At each end of a gantry's cross axis, a part must stop the carriage's shock absorber and hold the end of the cover. There are two per robot, so 400 a year. Depths are from the beam's back face, widths from the centreline, lengths from the leg's flat inner face.

- Beam: two seats at depth 41, between shoulders 69 mm apart, each with an M4 thread 28.5 mm off centre and 12 mm from the leg. The seats' inner edges are 22.5 mm off centre.
- Absorber: an 8 mm button on the centreline at depth 52, striking 5 mm from the leg with 540 N on average.
- In an overrun the carriage comes to 10 mm from the leg. It reaches 21.5 mm off centre up to depth 54, and 23 mm up to depth 58. At one end of the axis a cable clip on the carriage's end face, no wider than that, comes to 6 mm from the leg. Its cable runs outward over one seat, between depths 51 and 56, and comes to 7 mm from the leg.
- Cover: underside at depth 67.5, holes 10 mm off centre and 13 mm from the leg; its thick edges start 27 mm off centre, from depth 59 up.

The blow should go straight into the leg, not through small screws. The block is therefore a 5 mm plate that lies flat on the leg, with the button striking its other face. 540 N on an 8 mm button is about 11 MPa, which 6061-T6 takes easily.

Three lugs grow 13 mm from the plate. Two feet, 5 mm thick, lie on the beam's seats with 0.1 mm to each shoulder, and are drilled 4.5 mm for M4 screws. They start 23 mm off centre, so the carriage can pass between them. With the screws' 4 mm heads they reach depth 50, which leaves the clip's cable free. The third is a boss 28 mm wide from depth 59 to 67.5, 1 mm clear of the carriage. It carries the cover on two M4 threads 8.5 mm long.

Between feet and boss the plate's outline slopes inward. At depth 59 it is only 22 mm off centre, clear of the cover's thick edges.

It is milled from plate: the outline from the leg's side, the lugs from the other, and the cross holes in a jig.

The part in build123d (millimetres):

```python
"""Y end block."""

from collections import namedtuple
from types import SimpleNamespace as Sizes
from build123d import *

PITCH = {2.5: 0.45, 3: 0.5, 4: 0.7, 5: 0.8, 6: 1, 10: 1, 16: 1.5}
TAP_DRILL = {2.5: 2.05, 3: 2.5, 4: 3.3, 5: 4.2, 6: 5, 10: 9, 16: 14.5}
CLEARANCE = {2.5: 3.1, 3: 3.4, 4: 4.5, 5: 5.5}
COUNTERBORE = {2.5: 5, 3: 6, 4: 7.5, 5: 9}
TIGHT = 3.98
UP, DOWN = (0, 0, 1), (0, 0, -1)
HIGH = (Align.CENTER, Align.CENTER, Align.MAX)
SIDES = (-1, 1)
Holes = namedtuple("Holes", "kind d depth way places through head sink", defaults=(True, 0, 0))


def tapped(d, depth, way, places, through=False):
    return Holes("tapped", d, depth, way, places, through)


def reamed(d, depth, way, places, through=False):
    return Holes("reamed", d, depth, way, places, through)


def drilled(d, depth, way, places):
    return Holes("drilled", d, depth, way, places)


def counterbored(screw, depth, sink, way, places):
    return Holes("counterbored", CLEARANCE[screw], depth, way, places, True, COUNTERBORE[screw], sink)


def pilot(holes):
    """Diameter and depth of the drill that goes before a tap or reamer."""
    if holes.kind == "tapped":
        return TAP_DRILL[holes.d], holes.depth + 3 * PITCH[holes.d]
    return round(holes.d - 0.2, 1), holes.depth + 0.5


def at(z, points):
    return [(x, y, z) for x, y in points]


def row(pitch, count):
    return [(k - (count - 1) / 2) * pitch for k in range(count)]


def grid(xs, ys):
    return [(x, y) for y in ys for x in xs]


def pairs(*points):
    return [(side * x, y) for x, y in points for side in SIDES]


def both_sides(half):
    """A symmetric outline from its right half; a corner is (x, y) or (x, y, radius)."""
    return [*half, *[(-x, *rest) for x, *rest in reversed(half)]]


def oblong(x0, x1, y0, y1, r=0):
    return [(x0, y0, r), (x1, y0, r), (x1, y1, r), (x0, y1, r)]


SOCKET = Sizes(thread=16, flange=20, face=4, tail=9, mate=12, core=8.4, deep=9)  # M12 socket, IEC 61076-2, potted onto its leads
RAIL_12 = Sizes(w=12, h=8, waist=10, pitch=25, sink=4.5, top=13, gap=3, block_w=27, block_l=45.4, steel_l=32.4, bx=20, by=20, deep=3.5, nipple=4)  # long blocks
FLOOR, LEDGE_T = 6, 7
TRACK = Sizes(length=300, plate=5, magnet=3.2, pole=15, magnet_w=12, margin=7, screw_pitch=120)
COIL = Sizes(length=112, height=26, gap=0.8, holes=grid(row(60, 2), row(20, 2)), thread=6)
COIL_BOTTOM = FLOOR + TRACK.plate + TRACK.magnet + COIL.gap
COIL_TOP = COIL_BOTTOM + COIL.height
CARRIAGE_L, CARRIAGE_TOP = 114, 64
CARRIAGE_END = CARRIAGE_L / 2
ABSORBER = Sizes(thread=10, body=50, stroke=10, rod=3, button=8, button_l=5, flats=13, nut=3, z=52, hole=41)  # one in each end of a carriage
TO_LIMIT, TO_ABSORBER = 1.5, 3  # past the ends of the travel
HEAD = Sizes(length=15, width=8.4, height=13, gap=0.7, holes=(5, 11), grip=11.5)  # encoder read head, set to its gap with a shim
NOSE_Y, NOSE_R = 12.5, 4.5  # the carriage's nose carries the read head
SCALE_T = 0.3
CHAIN = Sizes(height=8, side=1.5, bar=1, pitch=10, window=5, bottom=18, bracket=24, floor=3, lug=6, lug_top=26,
              holes=(6, 15), start=24, links=6, trail=45)  # energy chain; it loops across the track, ahead of the coil
TROUGH = CHAIN.bottom - 0.5  # the chain runs between these shelves and the rail ledges
FLAG = Sizes(t=1.5, front=-1, rear=53, bottom=11.5, arm=18.5, top=30, inner=7.5, outer=17, head=62.5, holes=grid([-11], (45, 59)))  # it also tows the chain
BOARD = Sizes(start=-29, end=35, outer=5, inner=5.5, thickness=1.6, forks=row(40, 2), holes=grid(row(16, 2), [2.75]), hole=2.7, socket=31.5)  # limit board
LUG = Sizes(eye=8, hole=4.3, t=0.8, length=14, barrel=4, crimp=6, wire=1.7, inset=5)  # earth terminal
COVER_SCREW = 4


def nose(outer):
    return [(CARRIAGE_END, NOSE_Y, NOSE_R), (CARRIAGE_END + HEAD.length, NOSE_Y), (CARRIAGE_END + HEAD.length, outer)]


def linear_module(**given):
    """The sizes of a module, with all that follows from its rail, its motor and its travel."""
    m = Sizes(**given)
    first, last = m.travel
    m.ledge, m.shoulder = m.rail_y - m.rail.w / 2, m.rail_y + m.rail.w / 2
    m.under, m.deck = m.seat - LEDGE_T, m.seat + m.rail.top
    m.head_y, m.scale_z = m.ledge - SCALE_T - HEAD.gap - HEAD.width / 2, m.seat - LEDGE_T / 2
    m.nose, m.scale_l, m.earth = m.scale_z + HEAD.height / 2, last - first + 35, (m.length / 2 - LUG.inset, m.earth_y)
    m.contact = (first - TO_ABSORBER, last + TO_ABSORBER)
    m.switches = (first - TO_LIMIT + FLAG.front - BOARD.forks[0], last + TO_LIMIT + FLAG.rear - BOARD.forks[1])
    datum, face = m.rail_y - m.rail.block_w / 2, m.head_y + HEAD.width / 2  # the blocks of one rail lie against the spine; the others find their place
    m.spine = oblong(-CARRIAGE_END, CARRIAGE_END, 1 - datum, datum)
    m.keel = [*m.spine[:2], *nose(face), (CARRIAGE_END + 2, face), (CARRIAGE_END + 2, datum, 3.5), m.spine[3]]
    m.chain_r, m.chain_z = (m.fixed_run - m.moving_run) / 2, CHAIN.bottom + m.chain_w / 2
    m.bend, last_bend = ((first + x) / 2 - CHAIN.trail for x in (m.pose, m.contact[1] + ABSORBER.stroke))
    m.links = int((m.anchor - last_bend) // CHAIN.pitch)  # those that never leave the fixed run
    m.tow_holes = tapped(3, FLAG.t, (0, 1, 0), [(CHAIN.start + x, -m.lane - FLAG.t / 2, m.chain_z) for x in CHAIN.holes], True)
    anchor = [(m.anchor + x, m.fixed_run - (CHAIN.height + CHAIN.lug) / 2) for x in CHAIN.holes]
    m.anchor_holes = tapped(3, 7, UP, at(m.anchor_z, anchor), True)
    m.rail_holes = grid(row(m.rail.pitch, m.rail_screws), row(2 * m.rail_y, 2))
    m.blocks = grid(row(m.block_pitch, 2), row(2 * m.rail_y, 2))
    m.plate_holes = grid(row(TRACK.screw_pitch, 3), row(m.motor_w - TRACK.margin, 2))
    m.track_holes = [(x + dx, y) for x in row(TRACK.length, m.plates) for dx, y in m.plate_holes]
    m.board_holes = [(x + dx, y - m.lane) for x in m.switches for dx, y in BOARD.holes]
    m.body_holes = {
        "rails": tapped(3, LEDGE_T, DOWN, at(m.seat, m.rail_holes), True),
        "magnet track": tapped(3, FLOOR, UP, at(0, m.track_holes), True),
        "limit boards": tapped(2.5, FLOOR, UP, at(0, m.board_holes), True),
        "earth": tapped(4, FLOOR, UP, at(0, [m.earth]), True),
        "chain": counterbored(3, m.anchor_z, 3.3, UP, at(0, anchor)),
    }
    along = [x + dx for x in row(m.block_pitch, 2) for dx in row(m.rail.bx, 2)]
    inner, m.outer_screws = (grid(along, row(2 * m.rail_y + side * m.rail.by, 2)) for side in SIDES)
    m.carriage_holes = {
        "inner block screws": counterbored(3, CARRIAGE_TOP - m.deck, CARRIAGE_TOP - m.screw_seat, DOWN, at(CARRIAGE_TOP, inner)),
        "coil unit": counterbored(4, CARRIAGE_TOP - COIL_TOP, 8, DOWN, at(CARRIAGE_TOP, COIL.holes)),
        "read head": counterbored(2.5, m.deck_top - m.nose, m.deck_top - m.nose - HEAD.grip, DOWN, [(CARRIAGE_END + x, m.head_y, m.deck_top) for x in HEAD.holes]),
        "flag": tapped(3, 7, (-1, 0, 0), [(CARRIAGE_END, y, z) for y, z in FLAG.holes]),
        **{f"absorber {side}": tapped(ABSORBER.thread, ABSORBER.hole, (-side, 0, 0), [(side * CARRIAGE_END, 0, ABSORBER.z)]) for side in SIDES},
    }
    return m


def end_holes(ends, screw, depth, ports, dowels):
    """Threads and dowel holes in both ends of an extrusion."""
    holes = {}
    for name, x, way in zip(("first", "second"), ends, ((1, 0, 0), (-1, 0, 0))):
        holes[f"{name} end"] = tapped(screw, depth, way, [(x, y, z) for y, z in ports])
        holes[f"{name} dowels"] = reamed(TIGHT, 6, way, [(x, y, z) for y, z in dowels])
    return holes


Y = linear_module(length=660, half=46, wall_top=51, travel=(-235, 235), end_plate=5, rail=RAIL_12, rail_y=28.5, seat=41, rail_l=595, rail_screws=24, block_pitch=50,
                  screw_seat=59, deck_top=58, motor_w=36, plates=2, lane=23.75, gutter=30.5, wall=37, clips=(-135, -15, 105, 225), earth_y=-8,
                  chain_w=15, moving_run=-30, fixed_run=33, anchor=212, anchor_z=TROUGH, shelf=20,
                  wing_l=80, wing_y=41, wing_t=10, wing_top=75, pose=2)
Y_PORTS, Y_DOWELS = pairs((40, 6), (40, 39)), pairs((32, 37.5))
Y_BLOCK_SCREW = 12  # from the beam's end
Y_SOCKETS = {"power": (254, Y.fixed_run), "signal": (279, Y.fixed_run), "sensor": (304, Y.fixed_run)}  # in the beam's back, in line with the chain
Y_LIMIT_SOCKET = (311, 0)
Y.body_holes |= end_holes(row(Y.length, 2), 5, 12, Y_PORTS, Y_DOWELS)
Y.body_holes["end blocks"] = tapped(4, LEDGE_T, DOWN, at(Y.seat, grid(row(Y.length - 2 * Y_BLOCK_SCREW, 2), row(2 * Y.rail_y, 2))), True)
Y.body_holes["sockets"] = tapped(SOCKET.thread, 14, UP, at(0, Y_SOCKETS.values()))
Y.body_holes["limit socket"] = tapped(SOCKET.thread, FLOOR, UP, at(0, [Y_LIMIT_SOCKET]), True)
SADDLE_SCREWS, SADDLE_DOWELS = grid(row(26, 3), row(2 * Y.wing_y, 2)), [(7.5 * side, Y.wing_y * side) for side in SIDES]
Y.carriage_holes["outer block screws"] = counterbored(3, Y.wing_top - Y.deck, Y.wing_top - Y.screw_seat, DOWN, at(Y.wing_top, Y.outer_screws))._replace(head=7)
Y.carriage_holes["saddle"] = tapped(4, 10, DOWN, at(Y.wing_top, SADDLE_SCREWS))
Y.carriage_holes["dowels"] = reamed(TIGHT, 6, DOWN, at(Y.wing_top, SADDLE_DOWELS))
Y_TOP, Y_COVER = 69.5, Sizes(t=2, half=34, lip=27, edge=59, r=9.5, inset=13, pitch=20)
END_BLOCK = Sizes(length=18, half=Y.shoulder - 0.1, foot=5, boss=14, top=Y_TOP - Y_COVER.t)  # its plate lies on the leg and takes the absorber's blow
END_BLOCK_OUTLINE = both_sides([(END_BLOCK.half, Y.seat), (END_BLOCK.half, Y.seat + END_BLOCK.foot), (END_BLOCK.boss, END_BLOCK.top)])
END_BLOCK_LUGS = [*[oblong(side * (Y.ledge + 0.5), side * END_BLOCK.half, Y.seat, Y.seat + END_BLOCK.foot) for side in SIDES],
                  oblong(-END_BLOCK.boss, END_BLOCK.boss, Y_COVER.edge, END_BLOCK.top)]
END_BLOCK_HOLES = {
    "feet": drilled(CLEARANCE[4], END_BLOCK.foot, (0, -1, 0), [(x, Y.seat + END_BLOCK.foot, -Y_BLOCK_SCREW) for x in row(2 * Y.rail_y, 2)]),
    "cover": tapped(COVER_SCREW, END_BLOCK.top - Y_COVER.edge, (0, -1, 0), [(x, END_BLOCK.top, -Y_COVER.inset) for x in row(Y_COVER.pitch, 2)], True),
}


def shape(corners, plane=Plane.XY):
    """A face on the plane, from corners (x, y) or (x, y, radius)."""
    with BuildSketch() as sketch:
        with BuildLine():
            Polyline(*[c[:2] for c in corners], close=True)
        make_face()
        for r in {c[2] for c in corners if len(c) > 2 and c[2]}:
            fillet([sketch.vertices().sort_by_distance((*c[:2], 0))[0] for c in corners if c[2:] == (r,)], r)
    face = sketch.face()
    return plane * (face if face.normal_at().Z > 0 else -face)


def layer(corners, z0, z1, mode=Mode.ADD):
    extrude(shape(corners, Plane.XY.offset(z0)), z1 - z0, mode=mode)


def mouths(holes, sunk=0):
    return [Location(Plane(Vector(p) + Vector(holes.way) * sunk, z_dir=-Vector(holes.way))) for p in holes.places]


def drill(*sets):
    for holes in sets:
        with Locations(*mouths(holes)):
            Cylinder(holes.d / 2, holes.depth, align=HIGH, mode=Mode.SUBTRACT)
            if holes.kind == "counterbored":
                Cylinder(holes.head / 2, holes.sink, align=HIGH, mode=Mode.SUBTRACT)
            elif holes.kind == "countersunk":
                Cone(holes.d / 2, holes.head / 2, (holes.head - holes.d) / 2, align=HIGH, mode=Mode.SUBTRACT)
            elif not holes.through:
                Cylinder(pilot(holes)[0] / 2, pilot(holes)[1], align=HIGH, mode=Mode.SUBTRACT)


with BuildPart() as block:
    layer(END_BLOCK_OUTLINE, -Y.end_plate, 0)
    for lug in END_BLOCK_LUGS:
        layer(lug, -END_BLOCK.length, -Y.end_plate)
    drill(*END_BLOCK_HOLES.values())

result = block.part
```
